Two connecting rods run side by side on the motor shaft of a small vacuum pump, and each needs a drive that gives it a 6 mm stroke at 1,400 rpm, with the two throws a quarter turn apart. Measured along the shaft from the plane where the two drives meet, each has 15 mm of length, ending at a 17 mm shaft shoulder on one side and at a flywheel on the other, and its rod's ball bearing (25 mm bore, 9 mm wide, inner ring 30 mm outside) is centred at 7 mm. The shaft is 14 mm in diameter with one straight 5 mm key for both drives, its top 9 mm from the axis and its flanks at least 9.5 mm long in each; the stack is clamped end to end, each rod pushes with up to 528 N, and 6,000 pieces are needed a year.

A 6 mm stroke needs a 3 mm throw, so this is a round journal set 3 mm off the bore. It is turned from free-cutting steel, and the keyway is broached through.

The throw lies 45° from the keyway. Turned end for end on the same key, a second piece has its throw 90° away, so one shape serves both rods.

The thinnest wall, opposite the throw, is 12.5 − 3 − 7 = 2.5 mm. The keyway lies away from it and keeps about 4 mm outside its nearest corner. Torque is 528 × 3 = 1,584 N·mm, which loads the key with 1,584 / 7 / (2 × 9.5) = 12 MPa.

A collar 2.5 mm long sets the bearing's middle at 2.5 + 4.5 = 7 mm. At 29 mm across it touches only the 30 mm inner ring. The journal is 25.01 mm for a press fit, and a 1.5 mm taper at its free end leads the bearing on.

The model, in build123d:

```python
"""Eccentric."""

import math
from build123d import *

CUT = Mode.SUBTRACT
LEFT, RIGHT = -1, 1
BANK = 45
HEAD_Y = {LEFT: 58, RIGHT: 44}  # staggered, as the rods run side by side
THROW = 3  # each rod has its own eccentric; the throws lie 45 degrees to either side of the key
THROW_AT = (THROW * math.sin(math.radians(BANK)), THROW * math.cos(math.radians(BANK)))  # with the key at +x
SHAFT_D = 14
BORE_CHAMFER = 0.4
KEY_W = 5
KEYWAY_TOP = 9.3
BEARING_BORE = 25
BEARING_W = 9
JOURNAL_D = BEARING_BORE + 0.01  # the middle of k6
CRANK_Y = (HEAD_Y[LEFT] + HEAD_Y[RIGHT]) / 2  # here the eccentrics meet, collar to collar
ECCENTRIC_L, COLLAR_D, COLLAR_L = 15, 29, CRANK_Y - HEAD_Y[RIGHT] - BEARING_W / 2


def rounded(*points):
    """A face in the xz plane; a third number rounds that corner."""
    face = Face(Wire.make_polygon([(x, 0, z) for x, z, *_ in points]))
    for x, z, radius in (point for point in points if len(point) == 3):
        face = face.fillet_2d(radius, face.vertices().sort_by_distance((x, 0, z))[:1])
    return face


def turned(*points, mode=Mode.ADD):
    """Revolves an outline of (radius, z) about z, at the current locations."""
    return add(Solid.revolve(rounded(*points), 360, Axis.Z), mode=mode)


def keyed_bore(length):
    r, c = SHAFT_D / 2, BORE_CHAMFER
    with BuildPart() as bore:
        turned((0, 0), (r + c, 0), (r, c), (r, length - c), (r + c, length), (0, length))
        Box(KEYWAY_TOP, KEY_W, length, align=(Align.MIN, Align.CENTER, Align.MIN))
    return bore.part


r, collar = JOURNAL_D / 2, COLLAR_D / 2
with BuildPart() as eccentric:
    with Locations(THROW_AT):
        turned((0, 0), (collar, 0), (collar, COLLAR_L), (r, COLLAR_L), (r, ECCENTRIC_L - 1.5), (r - 0.4, ECCENTRIC_L), (0, ECCENTRIC_L))
    add(keyed_bore(ECCENTRIC_L), mode=CUT)

result = eccentric.part
```
